- Driving half of an overload clutch in a toy's steering gear. It must carry the motor's torque, and let the driven half slip at about 0.07 N m, again and again.
- Datum: its axis and lower face, z up; mm.
- It turns on a fixed 1.5 mm steel pin, above a post that ends at z = -0.15.
- An acetal pinion drives it: 10 teeth, module 0.5, profile shift +0.3 (0.15 mm), centres 9.95 apart. The ratio is 3:1, and the pinion covers z = 0 to 3.
- The driven half, also acetal, lies inside it from z = 0.8 to 3. Four sprung noses of 0.4 radius, centred on a 5.15 radius at ±75° and ±105°, press outward. Its underside has a recess 3.4 wide, up to z = 2, where it rests.
- Greased, in a closed case with some dust. 50,000 a year.

Both mating parts are acetal, so I mould this one in PA6: unlike plastics wear less on each other.

The ratio sets 30 teeth, 3 mm high to match the pinion. Inside them is a cup of 5.25 mm radius with V notches round its wall. The noses stand at multiples of 15°, so 24 notches let all four drop in together.

Each notch is 0.35 mm deep with flanks at 35° to the tangent. That slope lets the noses ride out under overload in either direction. About 1.1 mm of wall remains between a notch and the tooth roots, which backs up the pressed noses.

The floor is 0.7 mm, which leaves 0.1 under the driven half. A hub of 3.2 mm rises to z = 2, so it centres that half in its recess and carries it. The bore is 1.6 mm, for grease on the pin. A 45° lead-in at the rim helps the arms in at assembly.

The part in build123d (millimetres):

```python
"""Clutch wheel. The driving half of the slip clutch: a cup with V notches round its wall."""

import math
from build123d import *

DRAFT = 0.6
MODULE = 0.5
BACKLASH = 0.1
SHIFT = 0.3
STEER_WHEEL_Z = 30
STEER_WHEEL_W = 3
STEER_PIN = 1.5
CLUTCH_R, CLUTCH_FLOOR, CLUTCH_HUB_D, CLUTCH_HUB_H = 5.25, 0.7, 3.2, 2  # the clutch slips under a blow from the steered side, which spares the teeth
CLUTCH_NOTCHES, CLUTCH_DEPTH, CLUTCH_FLANK = 24, 0.35, 35
CLUTCH_SWEEP = 90 - 360 / CLUTCH_NOTCHES
ADD = Mode.ADD
CUT = Mode.SUBTRACT
BOTH = (-1, 1)


def polar(r, angle, centre=(0, 0)):
    return centre[0] + r * math.cos(math.radians(angle)), centre[1] + r * math.sin(math.radians(angle))


def shape(points, r=0):
    with BuildSketch() as sketch:
        area = sum(a[0] * b[1] - a[1] * b[0] for a, b in zip(points, [*points[1:], points[0]]))
        Polygon(*(points if area > 0 else points[::-1]), align=None)
        if r:
            fillet(sketch.vertices(), r)
    return sketch.sketch


def pad(sketch, z0, z1, mode=ADD, draft=DRAFT, plane=Plane.XY):
    """Extrudes a sketch from z0 to z1; it narrows on the way by the draft."""
    way = math.copysign(1, z1 - z0)
    for face in sketch.faces():
        solid = Solid.extrude(Pos(0, 0, z0) * face, (0, 0, z1 - z0))
        if draft:
            sides = [f for f in solid.faces() if abs(f.normal_at().Z) < 0.5]
            solid = solid.draft(sides, Plane((0, 0, z0), z_dir=(0, 0, way)), draft)
        add(plane * solid, mode=mode)


def peg(at, d, z0, z1, mode=ADD, draft=DRAFT, plane=Plane.XY):
    """A round boss or hole, d across at z0; it narrows toward z1 by the draft."""
    base, high = Plane((*at, z0), z_dir=(0, 0, z1 - z0)), abs(z1 - z0)
    tip = d / 2 - high * math.tan(math.radians(draft))
    add(plane * (Solid.make_cone(d / 2, tip, high, base) if draft else Solid.make_cylinder(d / 2, high, base)), mode=mode)


def teeth(count):
    """Involute teeth, the first on +x. Pinions are shifted out and wheels in by as much, which suits standard centres; these stand 0.05 closer, to take up some of the play."""
    shift, pressure = (SHIFT if count < 17 else -SHIFT), math.radians(20)
    pitch = MODULE * count / 2
    base, tip, root = pitch * math.cos(pressure), pitch + MODULE * (shift + (0.85 if count < 17 else 1)), pitch - MODULE * (1.25 - shift)
    thick = MODULE * (math.pi / 2 + 2 * shift * math.tan(pressure)) - BACKLASH / 2

    def half(r):
        roll = math.acos(min(base / r, 1))
        return math.degrees(thick / (2 * pitch) + math.tan(pressure) - pressure - math.tan(roll) + roll)

    radii, edges = (root, (max(root, base) + tip) / 2, tip), []
    for k in range(count):
        rising, falling = ([polar(r, 360 / count * k + side * half(r)) for r in radii] for side in BOTH)
        edges += [Edge.make_three_point_arc(*rising), Edge.make_line(rising[-1], falling[-1]), Edge.make_three_point_arc(*falling[::-1]),
                  Edge.make_line(falling[0], polar(root, 360 / count * (k + 1) - half(root)))]
    return Face(Wire(edges))


half = (CLUTCH_DEPTH + 0.1) / math.tan(math.radians(CLUTCH_FLANK))
notch = shape([(CLUTCH_R + CLUTCH_DEPTH, 0), (CLUTCH_R - 0.1, half), (CLUTCH_R - 0.1, -half)])
with BuildPart() as wheel:
    pad(teeth(STEER_WHEEL_Z), 0, STEER_WHEEL_W, draft=0)
    with BuildSketch(Plane.XY.offset(CLUTCH_FLOOR)):
        Circle(CLUTCH_R)
        with PolarLocations(0, CLUTCH_NOTCHES, CLUTCH_SWEEP):
            add(notch)
    extrude(amount=STEER_WHEEL_W, mode=CUT)
    peg((0, 0), 2 * CLUTCH_R + 0.8, STEER_WHEEL_W, STEER_WHEEL_W - 0.5, CUT, 45)
    peg((0, 0), CLUTCH_HUB_D, CLUTCH_FLOOR, CLUTCH_HUB_H, draft=0)
    peg((0, 0), STEER_PIN + 0.1, 0, CLUTCH_HUB_H, CUT, 0)  # runs greased on its pin
    peg((0, 0), STEER_PIN + 0.6, 0, 0.3, CUT, 45)

result = wheel.part
```
